- The door's half of a hinge on a lab cabinet; two hinges carry a 14 kg door.
- Datum: the pin's axis, at the hinge's mid height.
- Pin: 6 mm, with 70 mm between its head and its clip.
- The cabinet's half has one eye on the pin, 18 mm up and down from the datum.
- The door's side face is flat and lies 5.1 mm from the axis. Its M5 threads are 23 mm from the axis, 20 mm up and down.
- Load: the upper hinge is pulled off the door's side by 62 N. Either hinge may carry the whole 137 N weight.
- Swing: 170°, by hand, many times a day.
- Damp air and ethanol wipes.
- Needed: 4,000 a year.

Two eyes, above and below the cabinet's single one, hold the pin at both ends and keep the door from tilting on it. Both are curled from the leaf itself, so there is no weld to rust or crack.

Sheet of 2 mm gives the right offset: with a 6.2 mm bore, the axis stands 3.1 + 2 = 5.1 mm off the door's side, and the leaf lies flat without a spacer. Each eye is 16.8 mm long, which leaves 0.2 mm to the middle eye and fills the pin's 70 mm.

The 62 N acts 23 mm from the screws. Across the section through both 5.5 mm holes, 59 mm wide, that is 62 × 23 / (59 × 2² / 6) = 36 MPa, low for stainless 304. The leaf runs 10 mm past the screws, which gives them a foot to pull against.

A laser cuts the blank, and the eyes are curled afterwards.

The part in build123d (millimetres):

```python
"""Door leaf. Its back lies on the door's side at z = 0; the pin's axis runs up along y, at x = 0 and z = 5.1."""

from build123d import *

WIDTH = 620
EDGE = WIDTH / 2
HEAVY = 2
DOOR_PIN_D = 6
DOOR_HINGE_LENGTH = 70
DOOR_HINGE_PITCH = 40
DOOR_SCREW_Y = -32
DOOR_PIN = (-EDGE - HEAVY - DOOR_PIN_D / 2 - 0.1, -9)


def pair(centre, pitch):
    return centre - pitch / 2, centre + pitch / 2


def outline(*corners):
    """A face through these corners; a third number rounds its corner."""
    with BuildSketch() as face:
        Polygon(*[corner[:2] for corner in corners], align=None)
        for x, y, radius in (corner for corner in corners if len(corner) == 3):
            fillet(face.vertices().sort_by_distance((x, y, 0))[0], radius)
    return face.sketch


def knuckles(t, pin, length, middle):
    """A hinge's eyes along y, curled up from a leaf on z = 0 that lies toward +x: the middle one or the outer two."""
    bore, half = pin / 2 + 0.1, round(length / 4)
    spans = [(-half, half)] if middle else [(-length / 2, -half - 0.2), (half + 0.2, length / 2)]
    with BuildPart() as eyes:
        for start, end in spans:
            with BuildSketch(Plane.XZ.offset(-start)):
                with Locations((0, bore + t)):
                    Circle(bore + t)
                    Circle(bore, mode=Mode.SUBTRACT)
                Rectangle(bore + t + 0.5, bore + t, align=Align.MIN, mode=Mode.SUBTRACT)
                Rectangle(bore + t + 0.5, t, align=Align.MIN)
            extrude(amount=start - end)
    return eyes.part


t = HEAVY
pin = DOOR_PIN_D
length = DOOR_HINGE_LENGTH
middle = False
screw_x = DOOR_PIN[1] - DOOR_SCREW_Y
pitch = DOOR_HINGE_PITCH
d = 5.5

root, tip = pin / 2 + 0.6 + t, screw_x + 10
with BuildPart() as hinge:
    with BuildSketch():
        add(outline((root, -length / 2), (tip, -length / 2, 5), (tip, length / 2, 5), (root, length / 2)))
        with Locations(*[(screw_x, y) for y in pair(0, pitch)]):
            Circle(d / 2, mode=Mode.SUBTRACT)
    extrude(amount=t)
    add(knuckles(t, pin, length, middle))

result = hinge.part
```
